- One of two side arms of a hand lever that lifts a filter cartridge. Lowered, the arms are the track on which it slides out.
- Datum: the fixed 12 mm pivot, lever raised. A 12 mm crank pin lies 31 mm above and 8 mm behind.
- Swing: 92 degrees. A crossbar 36 mm high stops both ends; its faces are 52 and 57 mm ahead, its top 14 mm below.
- Cartridge: 610 mm across, its front 18 mm behind the pivot. The arms' middles lie 186 mm to either side of its own. Lowered, it slides out 20 mm above the crank pin's axis, and must pass the cabinet's front, 74 mm ahead, without running off.
- A 25 mm grip tube joins the arms, with 30 mm for fingers.
- Room: 7 mm between neighbouring plates, and 693 mm above the pivot.
- Load: 1,400 N plus a soaked 64 kg at the crank, for a pull of 150 N at most; then 64 kg on the two tracks.
- Oil mist. 480 a year.

As a track, the arm must carry the whole cartridge past the cabinet's front. That sets its length: the horn at its end is centred 615 mm from the crank pin, and stops the cartridge about 8 mm clear of the cabinet. The horn stands 25 mm above the track.

The same length serves as the lever. The hand is 647 mm from the pivot, so (1,400 + 628) x 32 / 647 = 100 N before friction.

With the cartridge right out, its centre lies 330 mm beyond the crossbar. A section of 40 x 5 mm then sees 314 x 330 / 1,333 = 78 N/mm². The 5 mm plate also leaves 1 mm free on either side.

The plate widens round both pins into a heel, which meets the crossbar when the lever is up. The grip is set 48 mm off the arm's centre line, which gives the fingers their room.

It is laser cut from S235, and its pin holes are drilled to 12.2 mm. Zinc plating follows welding, as paint would wear off the track.

The part in CadQuery (millimetres):

```python
"""Handle arm, drawn raised: the crank pin is the origin, not the fixed pivot; x runs ahead and y up. Raised, its heel meets the front bracket, which is the crossbar. Lowered, it lies on that bracket and carries the cartridge clear of the doorway, up to its horn."""

from math import cos, radians, sin, tan
import cadquery as cq

PLATE = 5
SEAL_GAP = 7
TUBE_SHEET = 864
CART_H = 635
CART_Z = TUBE_SHEET - SEAL_GAP - CART_H
BAR_H = 40
CRANK_Y, CRANK_Z = 280, CART_Z - BAR_H / 2  # the pins by which the handle carries the cradle
CRANK, PAST_CENTRE, ARM_SWING = 32, 14, 92
PIVOT_Y, PIVOT_Z = CRANK_Y + CRANK * sin(radians(PAST_CENTRE)), CRANK_Z - CRANK * cos(radians(PAST_CENTRE))
LOWERED_Y, LOWERED_Z = PIVOT_Y + CRANK * sin(radians(ARM_SWING - PAST_CENTRE)), PIVOT_Z + CRANK * cos(radians(ARM_SWING - PAST_CENTRE))
CRADLE_TILT = 0.6  # lowered, the cradle falls 24 in front and 18 behind
ROD_HOLE = 12.2
ARM_L, HORN_W, HORN_H, ARM_ANGLE = 615, 30, 25, ARM_SWING - CRADLE_TILT
GRIP_OFFSET = 48
BRACKET_Y = 340
BRACKET_H = 36
BRACKET_TOP = LOWERED_Z - BAR_H / 2 - (BRACKET_Y + PLATE - LOWERED_Y) * tan(radians(CRADLE_TILT))
LIFT_SEAT_Z = BRACKET_TOP - BRACKET_H / 2

pivot, heel = (PIVOT_Y - CRANK_Y, PIVOT_Z - CRANK_Z), (BRACKET_Y - BAR_H / 2 - CRANK_Y, LIFT_SEAT_Z - CRANK_Z)
horn = (BAR_H - HORN_W) / 2 + HORN_H

along_arm = cq.Workplane("XY").transformed(rotate=(0, 0, ARM_ANGLE))
bar = along_arm.center(ARM_L / 2, 0).rect(ARM_L, BAR_H).extrude(PLATE)
grip = (
    along_arm.center(ARM_L, (horn - GRIP_OFFSET) / 2)
    .slot2D(horn + GRIP_OFFSET + HORN_W, HORN_W, 90)
    .extrude(PLATE)
)

arm = (
    cq.Workplane("XY")
    .polyline([(0, 0), pivot, heel])
    .close()
    .offset2D(BAR_H / 2)
    .extrude(PLATE)
    .union(bar)
    .union(grip)
    .pushPoints([(0, 0), pivot])
    .circle(ROD_HOLE / 2)
    .cutBlind(PLATE)
)

result = arm
```
